- Protects the sides of a 50-way D-sub socket at a robot's foot from knocks by cables and tools.
- It sits behind the socket's flange, on a flat mounting face. Datum: the socket's centre on that face.
- Socket: flange 66.9 × 15.4 mm and 1 mm thick; the shell stands 7 mm in front of the flange's rear; the rear body is 55.3 × 13.6 mm and passes through the part.
- Two M3 jack screws, 61.1 mm apart, go through flange and part into the mounting face. Their thread is 7 mm long, and at least 5 mm must reach the face.
- The mating cable's hood needs 80 mm of free width.
- Room: a pocket 89 mm wide, reaching 11 mm below and 13 mm above the centre.
- Knock: 50 N at the tip of a side.
- 150 a year.

A shallow channel does the job: a back plate under the socket's flange and a wing at each side. The jack screws that hold the socket hold it too, so it needs no screws of its own.

It is laser-cut from 1 mm 5052 sheet and bent twice. Thin sheet matters, because flange and guard together use 2 mm of the 7 mm thread and leave 5 mm in the mounting face. At 84 mm wide it fits the pocket and leaves 82 mm between the wings for the hood.

The wings end 8 mm from the mounting face, level with the socket's shell, so the shell's edge is covered without keeping the plug out. A 50 N knock acts 7.5 mm from the middle of the back plate's thickness: 375 / 3 = 125 MPa on an 18 × 1 section, below the sheet's yield. The window leaves 0.35 mm round the socket's rear body.

The part in CadQuery (millimetres):

```python
"""Connector guard."""

import cadquery as cq

SIGNAL_PITCH = 61.1
SIGNAL_REAR, REAR_PLAY = (55.3, 13.6), 0.7  # rear body of the socket, to MIL-DTL-24308; the window's play, both sides together
GUARD_W, GUARD_H, GUARD_WING, GUARD_T = 84, 18, 8, 1

SIGNAL_CUT = (SIGNAL_REAR[0] + REAR_PLAY, SIGNAL_REAR[1] + REAR_PLAY)
CUT_R = 2.7

# right-angled bends with an inner radius of one thickness
channel = (
    cq.Workplane("XY")
    .box(GUARD_W - 2 * GUARD_T, GUARD_H, GUARD_WING - GUARD_T, centered=(True, True, False))
    .edges("|Y and <Z")
    .fillet(GUARD_T)
    .translate((0, 0, GUARD_T))
)
window = cq.Workplane("XY").rect(*SIGNAL_CUT).extrude(GUARD_T).edges("|Z").fillet(CUT_R)
holes = cq.Workplane("XY").rarray(SIGNAL_PITCH, 1, 2, 1).circle(1.55).extrude(GUARD_T)

guard = (
    cq.Workplane("XY")
    .box(GUARD_W, GUARD_H, GUARD_WING, centered=(True, True, False))
    .edges("|Y and <Z")
    .fillet(2 * GUARD_T)
    .cut(channel)
    .cut(window)
    .cut(holes)
)

result = guard
```
